- Closes an oval opening in a robot's round plastic band, flush outside, so that a depth camera can look through it.
- Datum: the oval's centre on the band's outer face.
- Band: outer radius 250 mm about an upright axis, wall 3 mm. Opening 55 × 28 mm, long side level.
- Camera: two lenses, 13 mm either side of the centre and 1 mm below it. Their fronts are 12 mm across and 11 mm behind the datum; the camera's body begins at 14 mm.
- It works in infrared, and its picture must not be bent. The camera itself should not show.
- Fitted from inside the band. Wiped daily with wet cloths.
- 2,400 a year.

Two demands conflict: the outside should follow the band's curve, but a curved front over a flat back is a weak lens. I keep the curve and sink a flat, 20 mm across, in front of each camera lens. There the window is 1.4 mm thick with parallel faces, so it does not bend the picture.

The material is dark acrylic that passes infrared, which hides the camera. Cut sheet could give neither the curve nor the rim behind, so it is moulded.

The plug is about 53.7 × 26.7 mm at its root, 0.7 mm smaller all round than the opening, and tapers 2° for the mould. Behind it a flange of 62 × 35 mm, 1.5 mm thick, follows the wall's inside at radius 247 mm. It laps the opening by 3.5 mm, which sets the face flush and gives the adhesive its area. A pocket from behind leaves the front 2.7 mm thick at the middle, so it cools without a thick core.

The model, in OpenSCAD:

```openscad
/*
Camera window.
*/

$fn = 96;

WALL = 3;
BASE_R = 250;
OVAL_L = 55;
OVAL_H = 28;

// An upright oval that narrows by the taper angle on its way up.
module oval(length, width, height, taper = 0) {
    hull()
        for (side = [-1, 1])
            translate([side * (length - width) / 2, 0, 0])
                cylinder(h = height, r1 = width / 2, r2 = width / 2 - height * tan(taper));
}

// The round of the band, its axis along y and its top at z = 0 for r = BASE_R.
module band(r) {
    translate([0, 0, -BASE_R])
        rotate([90, 0, 0])
            cylinder(h = 60, r = r, center = true, $fn = 1440);
}

// What closes an oval of the band: a hollow plug, flush outside, with a flange that lies on the inside.
module oval_plug() {
    difference() {
        union() {
            intersection() {
                translate([0, 0, -10])
                    oval(OVAL_L + 7, OVAL_H + 7, 10);
                band(BASE_R - WALL);
            }
            intersection() {
                translate([0, 0, -8])
                    oval(OVAL_L - 1, OVAL_H - 1, 10, taper = 2);
                band(BASE_R);
            }
        }
        band(BASE_R - WALL - 1.5);
        translate([0, 0, -8])
            oval(OVAL_L - 5, OVAL_H - 5, 5.3, taper = 2);
    }
}

difference() {
    oval_plug();
    // a flat before each lens
    for (side = [-1, 1])
        translate([side * (OVAL_L - OVAL_H - 1) / 2, 0, -1.3])
            cylinder(h = 2, r1 = 10, r2 = 10 + 2 * tan(20));
}
```
